A child lifts this toy robot's right arm by hand, and it should stay there.

Datum: the shoulder's axis and the robot's middle plane. Outward means to the robot's right.

- Seat in the torso: bore 10.6 mm, from 23.7 to 27.1 outward, widening to 12.2 further in. The torso closes round the arm from front and back.
- A greased O-ring, 9 x 1, centred at 25.5, gives the friction.
- Hand: its cuff plugs in from the front, 9.9 across and 4 deep, with 2 more for a screw's head. The joint faces forward, 25.5 ahead of the axis, 7.8 below it and 33.5 outward.
- With the hand level, the arm clears the track pod, whose top is 15.6 below the axis.
- Loads: 10 g held 37 ahead of the axis; a 20 N sideways pull at the fingertips, 42 ahead.
- Friendly, rounded look.
- 100,000 a year.

Only the shoulder has to move, so ball, bent elbow and forearm are one ABS moulding.

The torso closes round a 10.4 mm peg. Its 11.8 mm flange lies inside the wall and can't be pulled out. A groove 9 mm across holds the O-ring, which the bore squeezes by 20%. The payload asks for 0.098 × 37 = 3.6 mN m.

The ball is 15.4 mm across and the forearm 13.2, bored 10 for the cuff. The forearm's underside is 14.4 mm below the axis, 1.2 clear of the pod. Ball and forearm are cored against sink marks. That leaves about 1.6 mm of wall in the forearm, but still 4.2 round the ball's middle, because the core has to come out through the peg. The ball can sink there, so the mould must be gated at the ball and the first shots looked at for marks.

The neck between ball and elbow is the weak spot. It's 6 mm across with a 2.5 mm core. A 20 N pull acts 35 mm ahead of it: 700 N mm on a modulus of about 20.6 mm³, or 34 MPa. That leaves little in hand for ABS and must be tested.

The model, in FreeCAD:

```python
"""Right arm, drawn as the left one and mirrored at the end.

The origin is the middle of the ball, on the shoulder's axis and 33.5 outward of the robot's middle plane. The robot faces -y, its right is -x, and z points up.
"""

import math
import FreeCAD as App
import Part
from FreeCAD import Vector

WALL = 1.5
DRAFT = 0.6
PLAY = 0.1
TORSO_X = 25.3
SHOULDER_X = 33.5
BALL_D = 15.4
PEG_D = 10.4
SHOULDER_BOSS = (12.6, 27.1)
ELBOW_Y, ELBOW_DROP, FOREARM_D, FOREARM_END, FOREARM_BORE = -14.5, 7.8, 13.2, -25.5, 10
SHOULDER_RING, SHOULDER_RING_X = (9, 1), 25.5  # greased O-ring, squeezed 20%: about 20 mN m against 4 of arm and payload

ORIGIN = Vector(0, 0, 0)
X_AXIS = Vector(1, 0, 0)
ELBOW = Vector(0, ELBOW_Y, -ELBOW_DROP)
FORWARD = Vector(0, -1, 0)


def lean(length, angle=DRAFT):
    return abs(length) * math.tan(math.radians(angle))


def outline(*corners):
    """A polygon in the xz plane; a third number rounds that corner."""
    points = [Vector(c[0], 0, c[1]) for c in corners]
    ends, arcs = [], []
    for i, (corner, p) in enumerate(zip(corners, points)):
        if len(corner) < 3:
            ends.append((p, p))
            arcs.append(None)
            continue
        radius = corner[2]
        back = (points[i - 1] - p).normalize()
        ahead = (points[(i + 1) % len(points)] - p).normalize()
        half = back.getAngle(ahead) / 2
        inward = (back + ahead).normalize()
        start = p + back * (radius / math.tan(half))
        end = p + ahead * (radius / math.tan(half))
        middle = p + inward * (radius / math.sin(half) - radius)
        ends.append((start, end))
        arcs.append(Part.Arc(start, middle, end).toShape())
    edges = []
    for i, arc in enumerate(arcs):
        if arc:
            edges.append(arc)
        edges.append(Part.LineSegment(ends[i][1], ends[(i + 1) % len(ends)][0]).toShape())
    return Part.Face(Part.Wire(edges))


def rect(u0, v0, u1, v1):
    return outline((u0, v0), (u1, v0), (u1, v1), (u0, v1))


def turned(profile, base, axis):
    """A profile (radius, height) revolved about an axis, with the heights counted from base."""
    body = profile.revolve(ORIGIN, Vector(0, 0, 1), 360)
    body.Placement = App.Placement(base, App.Rotation(Vector(0, 0, 1), axis))
    return body


def make_left_arm():
    r = BALL_D / 2
    collar, flange = SHOULDER_BOSS[1] + PLAY - SHOULDER_X, TORSO_X - WALL - 0.15 - SHOULDER_X
    reach, groove = ELBOW_Y - FOREARM_END, SHOULDER_RING_X - SHOULDER_X
    ball = Part.makeSphere(r, ORIGIN, X_AXIS)
    shoulder = turned(outline(
        (0, flange - 1.3), (PEG_D / 2 + 0.7, flange - 1.3), (PEG_D / 2 + 0.7, flange, 0.3),
        (PEG_D / 2, flange), (PEG_D / 2, collar), (PEG_D / 2 + 0.75, collar), (PEG_D / 2 + 0.8, 0),
        (4.7, 0), (4.6, r - 0.7, 0.4), (3.2, r - 0.7), (3.1, r + 0.2, 0.4), (0, r + 0.2)), ORIGIN, X_AXIS)
    neck = turned(outline(
        (0, 5), (4.4, 5), (2.7, r + 1, 3), (5, ELBOW.Length - 2.5), (0, ELBOW.Length - 2.5)), ORIGIN, ELBOW)
    forearm = turned(outline(
        (0, -6), (FOREARM_D / 2, -6, 5.9), (FOREARM_D / 2 - 0.15, reach, 0.4), (0, reach)), ELBOW, FORWARD)
    arm = ball.fuse(shoulder).fuse(neck).fuse(forearm).removeSplitter()
    arm = arm.cut(turned(rect(SHOULDER_RING[0] / 2, groove - 0.7, r, groove + 0.7), ORIGIN, X_AXIS))  # for the friction ring
    for core in arm_cores():
        arm = arm.cut(core)
    return arm.removeSplitter()


def arm_cores():
    """The hollows of the ball and the forearm."""
    reach = ELBOW_Y - FOREARM_END
    ball = turned(outline((0, -13), (3.6, -13), (3.4, 5.2, 1.5), (0, 5.2)), ORIGIN, X_AXIS)
    forearm = turned(outline(
        (0, -4.4), (FOREARM_BORE / 2 - 0.15, -4.4, 4.3), (FOREARM_BORE / 2, reach), (0, reach)), ELBOW, FORWARD)
    length = -4.4 - ELBOW_Y
    pin = Part.makeCone(1.2, 1.2 + lean(length), length, Vector(0, -4.4, -4.4), FORWARD)
    return [ball, forearm.fuse(pin)]


part = make_left_arm()

result = part.mirror(ORIGIN, X_AXIS)
Part.show(result)
```
